- Lifts the tail bearing of a welding positioner to the turning axis, 219 mm above a pedestal's top face.
- Datum: middle of that face, x toward the work. Its two bolting strips are 264 mm long along x, from 134 to 180 mm each side of the middle. It has M20 threads at x = ±110, y = ±157 and two 10 mm dowels at x = 30, y = ±157.
- The bearing is a pillow block with its centre 101.6 mm above its sole. The sole is 88 × 327 mm, centred at x = 38, with two M20 bolts at y = ±131.
- Shims under the block, 3 mm nominal and 0 to 6 mm in range, set its height.
- Load: 4.9 kN downward, with the work turning.
- Welding shop, painted. 200 a year.

The height follows from the stack: 219 − 101.6 − 3 = 114.4 mm, with the shims free to go either way.

The block's bolts are 131 mm from the centre, so the riser is a bridge with a leg just outside each. The legs start at 134 mm and are 46 mm thick, and the middle stays open. Grey iron suits this shape: one sand casting, parted at x = 33 with 1° of draft each way, then faced top and bottom.

The top is 36 mm thick and 100 mm wide, enough for the 88 mm sole. A 44 mm wide rib beneath joins the legs. It also backs the M20 holes, whose drilling goes 37.5 mm deep and would otherwise break through.

The feet are 25 mm thick, spot-faced for the screw heads. A faced pad on each side lines the casting up for machining.

CAD program (CadQuery, mm):

```python
"""Riser."""

from math import radians, tan
import cadquery as cq

PITCH = {5: 0.8, 6: 1, 8: 1.25, 10: 1.5, 12: 1.75, 16: 2, 20: 2.5}
TAP_DRILL = {5: 4.2, 6: 5, 8: 6.8, 10: 8.5, 12: 10.2, 16: 14, 20: 17.5}
CLEARANCE = {5: 5.5, 6: 6.6, 8: 9, 10: 11, 12: 14, 20: 22}
DRAFT = tan(radians(1))
SIDES = (-1, 1)
HALF_LENGTH = 132
HALF_WIDTH = 180
BOLT_X, BOLT_Y = 110, 157
BOLTS = [(x, y) for x in (-BOLT_X, BOLT_X) for y in (-BOLT_Y, BOLT_Y)]
DOWEL_SLIP_D = 10.1
DOWEL_DEPTH = 13
DOWELS = [(30, -BOLT_Y), (30, BOLT_Y)]
RAIL_INSIDE = 134
RAIL_CORNER = 12
DATUM_LENGTH = 40
DATUM_Y = 181
AXIS_HEIGHT = 219  # above the pedestal's top face
FOOT_T = 25
SPOT_D = 32
BLOCK_X = 38
BLOCK_CENTRE = 101.6
BLOCK_BOLTS, BLOCK_BOLT_DEPTH = [(BLOCK_X, -131), (BLOCK_X, 131)], 30
BLOCK_SHIM_T = 3
BLOCK_SOLE = AXIS_HEIGHT - BLOCK_CENTRE
RISER_HEIGHT = BLOCK_SOLE - BLOCK_SHIM_T
RISER_X, RISER_LEG, RISER_TOP, RISER_TOP_T = 33, 43, 50, 36  # half lengths about RISER_X
RISER_DATUM_HEIGHT = 14
RISER_RIB, RISER_RIB_Z = 22, 44


def outline(points):
    """A polygon; a third number rounds that corner."""
    corners = [p[:2] for p in points]
    sketch = cq.Sketch().polygon([*corners, corners[0]])
    for x, y, *radius in points:
        if radius:
            sketch.vertices(cq.selectors.NearestToPointSelector((x, y, 0))).fillet(radius[0]).reset()
    return sketch


def drill(points, d, start, end):
    return cq.Workplane("XY", origin=(0, 0, start)).pushPoints(points).circle(d / 2).extrude(end - start)


def tap(points, d, start, depth):
    """Blind threads, drilled three pitches deeper; a negative depth goes down."""
    deeper = depth + 3 * PITCH[d] * depth / abs(depth)
    return drill(points, d, start, start + depth).union(drill(points, TAP_DRILL[d], start, start + deeper))


def rail_plan(parting, inside=RAIL_INSIDE):
    """One side rail from above, drafted both ways from the parting."""
    def lean(x):
        return abs(x - parting) * DRAFT
    back, front = -HALF_LENGTH, HALF_LENGTH
    return [(back, inside + lean(back), 4), (parting, inside), (front, inside + lean(front), 4), (front, HALF_WIDTH - lean(front), RAIL_CORNER),
            (parting, HALF_WIDTH), (back, HALF_WIDTH - lean(back), 6)]


def datum_pad(x, height):
    """A raised pad on the foot's side, by which the casting is lined up."""
    half = DATUM_LENGTH / 2
    profile = [(x - half, 0), (x + half, 0), (x + half, height), (x, height + 0.5), (x - half, height)]
    return cq.Workplane("XZ", origin=(0, DATUM_Y, 0)).polyline(profile).close().extrude(5)


parting, height, under = RISER_X, RISER_HEIGHT, RISER_HEIGHT - RISER_TOP_T

# side rails with their datum pads, and the top between them
riser = (
    cq.Workplane("XY")
    .placeSketch(outline(rail_plan(parting)))
    .extrude(height)
    .union(datum_pad(RISER_X, RISER_DATUM_HEIGHT))
    .mirror("XZ", union=True)
)
top_plate = (
    cq.Workplane("XY", origin=(0, 0, under))
    .rect(2 * HALF_LENGTH - 20, 2 * RAIL_INSIDE + 20)
    .extrude(RISER_TOP_T)
)
riser = riser.union(top_plate)

# open bays above the feet
for way in SIDES:
    end, leg, top = way * (HALF_LENGTH + 1), parting + way * RISER_LEG, parting + way * RISER_TOP
    bay = [(end, FOOT_T + 1.5), (leg, FOOT_T + 1.5 + abs(end - leg) * DRAFT, 6), (leg, under - 6, 5), (top, under + 2, 5), (top, height + 11), (end, height + 11)]
    riser = riser.cut(cq.Workplane("XZ").placeSketch(outline(bay)).extrude(HALF_WIDTH + 1, both=True))

# rib under the top
rib = [(parting, RISER_RIB_Z), (parting + RISER_RIB, RISER_RIB_Z + 1, 5), (parting + RISER_RIB, under - 3, 6), (parting + RISER_TOP - 2, under + 0.5), (parting + RISER_TOP - 2, under + 5)]
rib += [(2 * parting - x, *rest) for x, *rest in reversed(rib[1:])]
riser = riser.union(cq.Workplane("XZ").placeSketch(outline(rib)).extrude(RAIL_INSIDE + 5, both=True))

# bolt holes
riser = (
    riser
    .cut(drill(BOLTS, CLEARANCE[20], 0, FOOT_T))
    .cut(drill(BOLTS, SPOT_D, FOOT_T, FOOT_T + 10))
    .cut(tap(BLOCK_BOLTS, 20, RISER_HEIGHT, -BLOCK_BOLT_DEPTH))
)

# blind dowel holes with a lead-in
r = DOWEL_SLIP_D / 2
dowel_hole = (
    cq.Workplane("XZ")
    .polyline([(0, 0), (r + 0.5, 0), (r, 0.5), (r, DOWEL_DEPTH), (r - 0.1, DOWEL_DEPTH), (r - 0.1, DOWEL_DEPTH + 1), (0, DOWEL_DEPTH + 1)])
    .close()
    .revolve(360, (0, 0, 0), (0, 1, 0))
)
for x, y in DOWELS:
    riser = riser.cut(dowel_hole.translate((x, y, 0)))

result = riser
```
